The tail of our roadster-shaped cart has a window for a number plate, and something must close it from behind and give the plate a flat seat. Three a year.

Datum: the cart's middle plane, the floor, and the rear axle line. The window is 160 mm wide, from 204 to 250 mm above the floor, with 6 mm corners. The shell is ABS, 2.8 mm thick and curved both ways. Its outer face lies about 222 mm behind the axle in the middle of the window and about 218 mm at its ends. Inside the shell, 30 mm of depth is free.

The plate is a printed label that should face straight back. There is no load beyond wiping with disinfectant.

A label needs a flat face, and the shell is curved. So this is a shallow pocket whose floor stands upright, 211 mm behind the axle. That puts it about 11 mm deep in the middle of the window and 7 mm at the ends.

The pocket has the window's own outline, so its walls continue the cut edge. Floor thickness is 2.5 mm. Round the pocket runs a 6 mm wide rim, whose front face follows the inside of the shell with 0.15 mm left for adhesive. The rim is bonded all round and needs no screws through the tail.

Printing in PA12 gives that double curve without a tool, which suits three pieces a year.

The part in FreeCAD (millimetres):

```python
"""Plate recess. x = 0 is the cart's middle plane, z = 0 the floor; y runs forward, and the rear axle lies at y = -20."""

import math
import FreeCAD as App
import Part
from FreeCAD import Vector

WHEEL_R = 120
REAR_Y, FRONT_Y, AXLE_Z = -20, 570, WHEEL_R
BOND = 0.15
BODY_WALL = 2.8
SKIRT_Z = 70
SEAT_Z = 340
ARCH_R = 136
BODY_ROWS = [
    ((0, -262), (0, -58), [(4, 156), (5, 176), (17, 185), (20, 244), (22, 266), (36, 276), (38, 314), (39, 328)], (328, 349, 367)),
    ((75, -259), (60, -57), [(4, 156), (5, 176), (17, 185), (20, 244), (22, 266), (36, 275), (38, 313), (39, 327)], (327, 347, 365)),
    ((150, -246), (118, -50), [(4, 154), (5, 174), (17, 183), (20, 240), (22, 260), (33, 270), (40, 305), (42, 319)], (323, 340, 354)),
    ((206, -228), (165, -40), [(4, 146), (5, 167), (16, 177), (20, 232), (22, 253), (30, 266), (41, 294), (48, 309)], (320, 334, 343)),
    ((252, -198), (200, -26), [(4, 136), (6, 160), (12, 174), (17, 228), (20, 252), (26, 268), (36, 294), (47, 311)], (321, 332, 337)),
    ((270, -140), (216, -8), [(3, 128), (4, 155), (6, 180), (10, 230), (13, 256), (18, 278), (29, 302), (40, 318)], (326, 334, 338)),
    ((277, -50), (221, 25), [(3, 118), (4, 142), (5, 175), (8, 230), (10, 260), (14, 284), (24, 308), (34, 325)], (331, 336, 339)),
    ((279, 50), (222, 78), [(2, 108), (3, 126), (5, 152), (9, 226), (11, 262), (14, 284), (22, 310), (31, 329)], (334, 338, 339)),
    ((280, 140), (222, 145), [(2, 102), (3, 114), (11, 126), (16, 220), (17, 266), (18, 286), (26, 308), (32, 331)], (335, 338, 339)),
    ((280, 260), (222, 250), [(2, 102), (3, 114), (13, 126), (18, 220), (19, 266), (20, 286), (27, 308), (32, 331)], (335, 338, 339)),
    ((280, 390), (222, 360), [(2, 102), (3, 114), (12, 126), (16, 220), (17, 262), (18, 282), (25, 308), (32, 331)], (335, 338, 339)),
    ((280, 480), (220, 435), [(2, 106), (3, 122), (5, 148), (8, 218), (10, 260), (13, 286), (21, 312), (32, 330)], (335, 338, 339)),
    # Bonnet and nose
    ((280, 590), (205, 490), [(2, 106), (3, 122), (5, 148), (7, 214), (9, 254), (13, 282), (23, 308), (38, 327)], (334, 337, 339)),
    ((276, 700), (172, 508), [(2, 106), (3, 122), (5, 146), (7, 204), (9, 240), (14, 266), (25, 291), (41, 311)], (325, 332, 337)),
    ((256, 770), (134, 514), [(2, 100), (3, 112), (11, 123), (14, 186), (17, 218), (23, 240), (35, 264), (52, 282)], (306, 325, 335)),
    ((184, 804), (92, 516), [(2, 98), (3, 110), (13, 120), (16, 180), (18, 210), (23, 230), (34, 250), (50, 265)], (295, 322, 335)),
    ((92, 822), (46, 516), [(2, 98), (3, 110), (13, 120), (16, 180), (18, 212), (21, 232), (31, 251), (48, 265)], (299, 327, 337)),
    ((0, 825), (0, 516), [(2, 98), (3, 110), (13, 120), (16, 180), (18, 212), (21, 232), (31, 251), (48, 265)], (299, 327, 337)),
]
DECK_STEPS, SKIN_PATCH = (0.17, 0.5, 0.74), 17  # across the deck; points along one patch of the skin
ARCH_LIP, SIDE_SCOOP, BUMPER_PAD = 4, 7, 10  # how far these swell from the wall
PLATE_W, PLATE_ZS, PLATE_FLOOR_Y = 160, (204, 250), -231
UP = Vector(0, 0, 1)
RIGHT = Vector(1, 0, 0)


def mix(a, b, f):
    return tuple(p + (q - p) * f for p, q in zip(a, b))


def ease(f):
    f = min(max(f, 0), 1)
    return f * f * (3 - 2 * f)


def fair(line, steps):
    """Points on the cubic spline that has this line as its control polygon."""
    line, points = [mix(line[1], line[0], 2), *line, mix(line[-2], line[-1], 2)], []
    for i in range((len(line) - 3) * steps + 1):
        k = min(i // steps, len(line) - 4)
        t = i / steps - k
        weights = ((1 - t) ** 3, 3 * t**3 - 6 * t * t + 4, -3 * t**3 + 3 * t * t + 3 * t + 1, t**3)
        points.append(tuple(sum(w * p[a] for w, p in zip(weights, line[k:k + 4])) / 6 for a in range(3)))
    return points


def swell(x, y, z):
    """How far the wall stands out at the wheel arches, under the side scoop and at the bumper's corners."""
    flank = ease((x - 225) / 30)
    arches = max(ease((ARCH_R + 38 - math.hypot(y - axle, max(z - AXLE_Z, 0))) / 30) for axle in (REAR_Y, FRONT_Y))
    sweep = 155 + 0.12 * (y - 150) + 0.002 * max(y - 200, 0) ** 2
    scoop = ease((sweep - z) / 30 + 0.5) * ease((y - 120) / 140) * ease((440 - y) / 60)
    pad = ease((230 - z) / 20 + 0.5) * ease((x - 170) / 36) * ease((250 - x) / 20 + 0.5) * (y < REAR_Y)
    return flank * (ARCH_LIP * arches + SIDE_SCOOP * scoop) + BUMPER_PAD * pad


def waterlines():
    """The right half of the body's outside: lines from tail to nose, from the skirt up, as (point, normal)."""
    feet = [row[0] for row in BODY_ROWS]
    feet, ribs = [(-feet[1][0], feet[1][1]), *feet, (-feet[-2][0], feet[-2][1])], []
    for (foot, end, wall, deck), before, after in zip(BODY_ROWS, feet, feet[2:]):
        inward = Vector(before[1] - after[1], after[0] - before[0], 0).normalize()
        wall = [(0, SKIRT_Z), *wall[:3], mix(wall[2], wall[3], 0.25), mix(wall[2], wall[3], 0.62), *wall[3:6], mix(wall[5], wall[6], 0.45), *wall[6:]]
        rib = [(foot[0] + inward.x * inset, foot[1] + inward.y * inset, z) for inset, z in wall]
        ribs.append(fair(rib + [(*mix(rib[-1][:2], end, f), z) for f, z in zip((*DECK_STEPS, 0.88, 1), (*deck, SEAT_Z, SEAT_Z))], 3))
    across = [[(-x, y, z) for x, y, z in rib] for rib in (ribs[1], ribs[-2])]
    lines = [fair(list(points), 6)[6:-6] for points in zip(across[0], *ribs, across[1])]
    along = lambda line, i: Vector(line[i + 1]) - Vector(line[i - 1]) if 0 < i < len(line) - 1 else RIGHT * (-1 if i else 1)
    lines = [[Vector(p) + along(lines[0], i).cross(UP).normalize() * swell(*p) for i, p in enumerate(line)] for line in lines]
    rise = lambda j, i: lines[j + 1][i] - lines[j - 1][i] if j else UP
    return [[(p, along(line, i).cross(rise(j, i)).normalize() if line is not lines[-1] else UP) for i, p in enumerate(line)] for j, line in enumerate(lines)]


def spline(points, start, end):
    """The cubic spline through these points, one unit of parameter apart, with these derivatives at its ends."""
    last = len(points) - 1
    slopes, factors = [start], [0.0]
    for i in range(1, last):
        factors.append(1 / (4 - factors[-1]))
        slopes.append(((points[i + 1] - points[i - 1]) * 3 - slopes[-1]) * factors[-1])
    slopes.append(end)
    for i in range(last - 1, 0, -1):
        slopes[i] = slopes[i] - slopes[i + 1] * factors[i]
    inner = [(points[i] + slopes[i] / 3) * 2 - (points[i + 1] - slopes[i + 1] / 3) for i in range(1, last)]
    poles = [points[0], points[0] + start / 3, *inner, points[-1] - end / 3, points[-1]]
    curve = Part.BSplineCurve()
    curve.buildFromPolesMultsKnots(poles, [4] + [1] * (last - 1) + [4], [float(i) for i in range(last + 1)], False, 3)
    return curve.toShape()


def skin(depth):
    """The body as one solid, this far under its outside."""
    sections = []
    for line in waterlines():
        half = [p - n * depth for p, n in line]
        ring = half + [Vector(-p.x, p.y, p.z) for p in half[-2:0:-1]]
        at = lambda i: ring[i % len(ring)]
        patch = lambda a, b: spline([at(i) for i in range(a, b + 1)], *[(at(i + 1) - at(i - 1)) / 2 for i in (a, b)])
        sections.append(Part.Wire([patch(i, i + SKIN_PATCH) for i in range(0, len(ring), SKIN_PATCH)]))
    return Part.makeLoft(sections, True, False, False, 8)


def plate_block(margin, radius, front_y):
    """A block with rounded corners, this much larger than the plate's opening all round, 30 back from front_y."""
    width, height = PLATE_W + 2 * margin, PLATE_ZS[1] - PLATE_ZS[0] + 2 * margin
    block = Part.makeBox(width, 30, height, Vector(-width / 2, front_y - 30, PLATE_ZS[0] - margin))
    return block.makeFillet(radius, [e for e in block.Edges if e.BoundBox.YLength > 29])


recess = plate_block(6, 12, PLATE_FLOOR_Y + 2.5)
recess = recess.cut(plate_block(0, 6, PLATE_FLOOR_Y))
recess = recess.common(skin(BODY_WALL + BOND))

result = recess
Part.show(result)
```
